- Hangs a small air cylinder on the upright plate of a screwdriving head, two heads per machine, 120 brackets a year.
- Cylinder axis: vertical, 34 mm in front of the plate.
- The cylinder's nose is 16 mm in diameter and 18 mm long, pointing down, with an M16 x 1.5 nut 22 mm across flats and 6 mm high.
- The plate is 8 mm thick. Its two holes for M4 screws, countersunk from behind, lie 7 mm each side of the cylinder's axis.
- A round screwdriver, up to 46 mm in diameter, slides up and down beside it. Its axis is 38 mm to one side and 15 mm farther forward.
- The 16 mm bore works at up to 0.6 MPa: 120 N, up or down.

Nose and nut set the thickness: 18 mm of thread less a 6 mm nut leaves 12 mm. At 10 mm the nut is fully engaged, and an M4 thread in the rear edge still has 3 mm of metal above and below.

The load levers on that edge. 120 N at 34 mm is 4.1 N m, and the screws sit only 5 mm from the edge it pivots on. That makes about 410 N in each screw, which M4 carries easily.

The block is 26 mm wide, enough for the nut, and leaves 3 mm beside the screwdriver. It reaches 47 mm forward, with 6 mm corners. The 16.5 mm hole is plain, as the nut does the clamping. It is milled from 6061 plate.

CAD program (FreeCAD, mm):

```python
"""Cylinder bracket. x runs from the screwdriver's axis, y from the plate's front face, with forward as -y, and z up from the plate's foot."""

import FreeCAD as App
import Part
from FreeCAD import Vector

UP = Vector(0, 0, 1)
BACK = Vector(0, 1, 0)
PITCH = {3: 0.5, 4: 0.7, 5: 0.8, 6: 1, 8: 1.25, 16: 2}
CYLINDER_AT = (38, -34)
BRACKET_Z = (198, 208)


def pair(v, about=0):
    return about - v, about + v


def mid(span):
    return (span[0] + span[-1]) / 2


def holes(part, points, out, d, depth):
    return part.cut([Part.makeCylinder(d / 2, depth, p, out * -1) for p in points])


def tapped(part, points, out, size, depth):
    """Blind threads, drilled two and a half pitches deeper."""
    part = holes(part, points, out, size, depth)
    return holes(part, points, out, size - PITCH[size], depth + 2.5 * PITCH[size])


def bracket_screws(y):
    return [Vector(x, y, mid(BRACKET_Z)) for x in pair(7, CYLINDER_AT[0])]


x, y = CYLINDER_AT
bracket = Part.makeBox(26, 13 - y, BRACKET_Z[1] - BRACKET_Z[0], Vector(x - 13, y - 13, BRACKET_Z[0]))
front_corners = [
    e for e in bracket.Edges
    if abs(e.CenterOfMass.y - (y - 13)) < 0.01 and abs(e.CenterOfMass.z - mid(BRACKET_Z)) < 0.01
]
bracket = bracket.makeFillet(6, front_corners)
bracket = holes(bracket, [Vector(x, y, BRACKET_Z[1])], UP, 16.5, BRACKET_Z[1] - BRACKET_Z[0])  # for the ISO 6432 nose, M16 x 1.5
bracket = tapped(bracket, bracket_screws(0), BACK, 4, 10)

result = bracket
Part.show(result)
```
